An upright post holds the handlebar of a cleaning robot, and people shove it. Heights are in mm from the post's lower end, which stands on the floor plate.

- Two clamps with 28 bores grip it at 0 to 15 and 129 to 144.
- A 15.9 crossbar passes through from side to side at 728, held by an M3 screw from the rear.
- A control housing with a 28.4 socket, 31 deep, fits over the top and ends the post 16 above the bar.
- An M4 bolt for the front cover passes from rear to front at 271.
- A sleeved control lead runs down inside from the top, through a lined 7 hole in the crossbar, and leaves to the rear at 292, through a grommet for a 14 hole.
- Push at the bar: 200 N towards the rear.
- Touched by hands and wiped with cleaner.
- 200 a year.

Hands and cleaning agents would soon wear a coating, so the post is bare 304 stainless tube. The clamps set the diameter at 28 mm, and a 3 mm wall leaves a 22 mm bore for the lead.

At the upper clamp 200 N gives 200 × 584 / 1,334 = 88 MPa. The lead's 14 mm hole is worse although it sits higher, because it cuts the most stressed side: about 118 MPa against a yield near 205. The bar moves 4 to 5 mm under that push.

The tube is sawn to 744 mm and cross-drilled in a jig. The crossbar's hole is 16 mm, a close sliding fit, so the push goes straight into the tube. The cover's bolt gets a 4.5 mm hole through both walls.

The model, in CadQuery:

```python
"""Mast. z = 0 is the ground under the robot, so the post's lower end is at z = 174; the rear is toward +y."""

import cadquery as cq

CLEAR = {3: 3.4, 4: 4.5, 5: 5.5, 6: 6.6}
MAST_D = 28
MAST_WALL = 3
MAST_TOP = 918
RIDGE_BOSS_Z = 445
BAR_Z = 902
BAR_D = 16
PAN_T = 5
PAN_Z = 169
PAN_TOP = PAN_Z + PAN_T
MAST_LEAD_Z = 466
MAST_LEAD_D = 14


mast = (
    cq.Workplane("XY", origin=(0, 0, PAN_TOP))
    .circle(MAST_D / 2)
    .circle(MAST_D / 2 - MAST_WALL)
    .extrude(MAST_TOP - PAN_TOP)
)

bar_hole = cq.Workplane("YZ", origin=(0, 0, BAR_Z)).circle(BAR_D / 2).extrude(MAST_D, both=True)
# the XZ workplane faces the front, so a negative length runs to the rear
bar_screw_hole = cq.Workplane("XZ", origin=(0, 0, BAR_Z)).circle(CLEAR[3] / 2).extrude(-MAST_D)
lead_hole = cq.Workplane("XZ", origin=(0, 0, MAST_LEAD_Z)).circle(MAST_LEAD_D / 2).extrude(-MAST_D)
cover_bolt_hole = cq.Workplane("XZ", origin=(0, 0, RIDGE_BOSS_Z)).circle(CLEAR[4] / 2).extrude(MAST_D, both=True)

result = (
    mast.cut(bar_hole)
    .cut(bar_screw_hole)
    .cut(lead_hole)  # the control lead leaves here
    .cut(cover_bolt_hole)  # for the front cover's bolt
)
```
